The levelling screw in each foot of a heavy table. It is turned by hand while it carries the load. Heights are above the floor.

- Boss: M24 x 3 thread, 36 mm long, fixed in the leg. Its underside must travel from 52 to 109 mm.
- A 12 mm lock nut runs below the boss, also at the lowest setting.
- A 37 mm washer, held by an M12 x 30 bolt on the screw's top end, must meet the boss at the highest setting.
- Foot pad: 24 mm high. Its cone rises at 30° and narrows to an 18 mm bore at 22.1 mm. The sole has a recess 34 mm wide and 14 mm deep. The pad tilts 4° and must stay on when the foot is lifted, held by a 2.5 mm washer and a circlip for a 12 mm shaft.
- Load: 5,000 N, turned with at most 100 N at 300 mm.
- 1,200 a year.

Everything is round about one axis except the spanner grip, so I turn the stud from 30 mm hexagon bar in C45. The bar's own flats remain as the grip, 14 mm high.

The hexagon ends 40 mm above the floor, so nut and boss stack up to 52 mm. The M24 thread runs on to 145 mm, where the washer stops the boss. Behind a 2 mm lead, at least 34 mm of thread stays engaged. The tip is tapped M12, 30 mm deep.

A ball of 20 mm radius sits in the cone on a ring 20 mm in diameter. The hexagon clears the pad by 2 mm, and a 4° tilt uses 1.2 mm at its corners. Below, a 12 mm spigot with a circlip groove only keeps the pad on, with 1.5 mm of play.

The thread's relief, 19.6 mm in diameter, sees 5,000 / 302 = 17 MPa. With friction of 0.15, turning takes about 69 N.

The model, in CadQuery:

```python
"""Stud. z = 0 is the underside of the hexagon."""

import math

import cadquery as cq

BASE_Z = 75
BOLT_D = 12
BOLT_PITCH = 1.75
WASHER_T = 2.5
STUD_D = 24
LIFT = 40
STOP_HOLE_L = 30
HEX_Z, HEX_AF, HEX_H, RELIEF_D, RELIEF_L, THREAD_LEAD = 26, 30, 14, 19.6, 6, 2  # turned with a spanner
BALL_R = 20
SOCKET_D, SPIGOT_D, SPIGOT_L = 18, 12, 20  # the spigot only keeps the pad from dropping off
RECESS_H = 14
GROOVE_D, GROOVE_W, END_PLAY = 11.5, 1.1, 1.5  # groove for a circlip DIN 471 12
CLIP_T = 1
BOSS_H = 36
COLLAR_H = 6
EDGE = 1  # chamfer on turned edges
BOSS_Z, BALL_Z = BASE_Z - COLLAR_H, HEX_Z + HEX_H
TIP_Z = BOSS_Z + BOSS_H + LIFT
STUD_L, STOP_DRILL_L = TIP_Z - BALL_Z, STOP_HOLE_L + 3 * BOLT_PITCH
CLIP_Z = RECESS_H - END_PLAY - WASHER_T - CLIP_T

ball = (
    cq.Workplane("XY", origin=(0, 0, HEX_H))
    .sphere(BALL_R)
    .intersect(cq.Workplane("XY").rect(3 * BALL_R, 3 * BALL_R).extrude(-BALL_R))
)

part = cq.Workplane("XY").polygon(6, HEX_AF / math.cos(math.pi / 6)).extrude(HEX_H).union(ball)
for diameter, start, length in (
    (SPIGOT_D, -SPIGOT_L, SPIGOT_L),
    (RELIEF_D, HEX_H, RELIEF_L),
    (STUD_D, HEX_H + RELIEF_L, STUD_L - RELIEF_L),
):
    part = part.union(cq.Workplane("XY", origin=(0, 0, start)).circle(diameter / 2).extrude(length))
part = part.edges("<Z").chamfer(EDGE)
part = part.edges(">Z").chamfer(THREAD_LEAD)

groove = (
    cq.Workplane("XY", origin=(0, 0, CLIP_Z - HEX_Z))
    .circle(SOCKET_D / 2)
    .circle(GROOVE_D / 2)
    .extrude(GROOVE_W)
)

result = (
    part.cut(groove)
    .copyWorkplane(cq.Workplane("XY", origin=(0, 0, HEX_H + STUD_L)))
    .cboreHole(BOLT_D - BOLT_PITCH, BOLT_D, STOP_HOLE_L, STOP_DRILL_L)
)
```
